Lower right side cover of a floor robot, 300 a year. Datum: floor under the robot's middle; x forward, z up, mm. The side lies 424 out.

- Rear neighbour: flat, from x −298. Upper neighbour: from z 357.
- Front door: hinges at x 152, z 112 and 198, knuckles 44 long and 5 thick. Its seam rises at x 152 to z 274, then slants to x 178, z 300. A front cover continues upward at x 178.
- Door and front cover have a waist, 16 deep from z 264 to 316, running out at z 230 and 346. Meet it.
- Tyre: x −72 to 128, up to z 200, 24 inside the side.
- The squeegee swings underneath, up to z 146 and forward to x −191.
- Sonar eyes, 19.6 across: x −113, z 154 and 180.
- Frame fixings: z 180 and 301, through the feet of angle brackets bonded inside the cover, which needs no screw holes of its own.

Keep 40 off the floor. Expect knocks and detergent.

A shell nearly half a metre long, 300 times a year, suits pressure forming: 3 mm ABS, drawn over a one-sided form, routed and painted. ABS takes knocks and detergent.

Everything formed slopes toward the pull. The waist's flanks run 16 mm in over 30 mm or more, and the lower edge turns in 5 mm over 14 mm, which stiffens it. The waist meets the door at full depth and fades out between x −160 and −298, so the rear neighbour can stay flat. It lies above the tyre, which keeps at least 15 mm from the wall, even at the turned-in edge.

The lower edge stands 49 mm off the floor. Behind the wheel it climbs at 45° to 165 mm, reached at x −191, so the swinging squeegee passes 19 mm below.

The router cuts the stepped front seam with half the door's 2.5 mm gap, two notches for the hinge knuckles and two 20 mm sonar holes.

The part in OpenSCAD (millimetres):

```openscad
// Right skirt.

$fn = 96;

WALL = 3;  // formed ABS
SEAM = 1.5;
SIDE_X = 298;
SIDE_Y = 424;
BELT_Z = 357;
SKIRT_Z = 49;
TAIL_Z = 165;
HEM_H = 14;
HEM_IN = 5;
WAIST_IN = 16;
WAIST_Z = [230, 264, 316, 346];
WAIST_TAPER_X = -160;
TRIM_R = 3.5;  // the router's corner radius
REACH = 1500;
HINGE_L = 44;
WHEEL_NOTCH_X = [-185, -69];
DOOR_X = 152;
DOOR_STEP_X = 178;
DOOR_TOP_Z = 300;
DOOR_GAP = 2.5;
DOOR_HINGES_Z = [112, 198];
SONAR_EYE = 20;
SONAR_PITCH = 26;
SONAR_SKIRT = [-113, 167];

// The flank is drawn flat: x forward, y up the car, z out of its side.

// The counterclockwise outline grown by that much, with mitred corners.
function spread(outline, by) =
    let (n = len(outline))
    [for (i = [0:n - 1])
        let (
            p = outline[i],
            a = p - outline[(i + n - 1) % n],
            b = outline[(i + 1) % n] - p,
            m = [a[1], -a[0]] / norm(a),
            k = [b[1], -b[0]] / norm(b)
        )
        p + (m + k) * (by / (1 + m * k))];

// A faceted body over an outline: tiers are [height, how far the outline is spread there],
// from the top down. grow moves every face outward.
module tiered(outline, tiers, grow = 0) {
    n = len(outline);
    last = len(tiers) - 1;
    section = spread(concat([[tiers[0][0], -REACH]], tiers, [[tiers[last][0], -REACH]]), grow);
    points = [for (i = [1:last + 1]) for (p = spread(outline, section[i][1])) [p[0], p[1], section[i][0]]];
    sides = [for (i = [0:last - 1]) for (k = [0:n - 1])
        let (a = i * n + k, b = i * n + (k + 1) % n)
        for (t = [[a, b, b + n], [a, b + n, a + n]]) t];
    polyhedron(points, concat(
        [[for (k = [n - 1:-1:0]) k]],
        [[for (k = [0:n - 1]) last * n + k]],
        sides
    ));
}

module rounded(r = TRIM_R) {
    offset(r = r) offset(r = -2 * r) offset(delta = r) children();
}

// The waist's groove, which runs out to nothing at the tail.
module groove(grow) {
    run = WAIST_TAPER_X + SIDE_X;
    intersection() {
        rotate([90, 0, 90])
            linear_extrude(2 * REACH, center = true)
                polygon(spread([
                    [2 * WAIST_Z[0] - WAIST_Z[1], WAIST_IN],
                    [WAIST_Z[1], -WAIST_IN],
                    [WAIST_Z[2], -WAIST_IN],
                    [2 * WAIST_Z[3] - WAIST_Z[2], WAIST_IN]
                ], grow));
        rotate([90, 0, 0])
            linear_extrude(2 * REACH, center = true)
                polygon(spread([
                    [-SIDE_X - run, WAIST_IN],
                    [-SIDE_X + 5 * run, -5 * WAIST_IN],
                    [-SIDE_X + 5 * run, WAIST_IN]
                ], grow));
    }
}

module skirt_form(inset) {
    x0 = WHEEL_NOTCH_X[0];
    x1 = WHEEL_NOTCH_X[1];
    outline = [
        [-400, TAIL_Z + HEM_H], [x0, TAIL_Z + HEM_H],
        [x1, SKIRT_Z + HEM_H], [300, SKIRT_Z + HEM_H],
        [300, 450], [-400, 450]
    ];
    difference() {
        tiered(outline, [[0, 0], [-4 * HEM_IN, 4 * HEM_H], [-60, 4 * HEM_H]], -inset);
        groove(inset);
    }
}

// The seam between skirt and door, from the bottom up, moved forward by that much.
function door_seam(by) =
    let (step = DOOR_STEP_X - DOOR_X)
    [
        [DOOR_X + by, SKIRT_Z],
        [DOOR_X + by, DOOR_TOP_Z - step - by * 0.4],
        [DOOR_STEP_X + by * 0.4, DOOR_TOP_Z - by]
    ];

// Room for a hinge's knuckle in both edges of a seam.
module hinge_notch(u, z) {
    translate([u, z])
        rounded() square([9, HINGE_L + 4], center = true);
}

module sonar_holes(at) {
    for (s = [1, -1])
        translate([at[0], at[1] + s * SONAR_PITCH / 2])
            circle(d = SONAR_EYE);
}

module skirt_outline() {
    drop = HEM_H * tan(22.5);
    x0 = WHEEL_NOTCH_X[0];
    x1 = WHEEL_NOTCH_X[1];
    seam = door_seam(-DOOR_GAP / 2);
    top = BELT_Z - SEAM / 2;
    difference() {
        rounded()
            polygon(concat(
                [[-SIDE_X, TAIL_Z], [x0 - drop, TAIL_Z], [x1 - drop, SKIRT_Z]],
                seam,
                [[seam[2][0], top], [-SIDE_X, top]]
            ));
        for (z = DOOR_HINGES_Z)
            hinge_notch(DOOR_X, z);
        sonar_holes(SONAR_SKIRT);
    }
}

translate([0, -SIDE_Y, 0])
    rotate([90, 0, 0])
        intersection() {
            difference() {
                skirt_form(0);
                skirt_form(WALL);
            }
            translate([0, 0, -40])
                linear_extrude(50)
                    skirt_outline();
        }
```
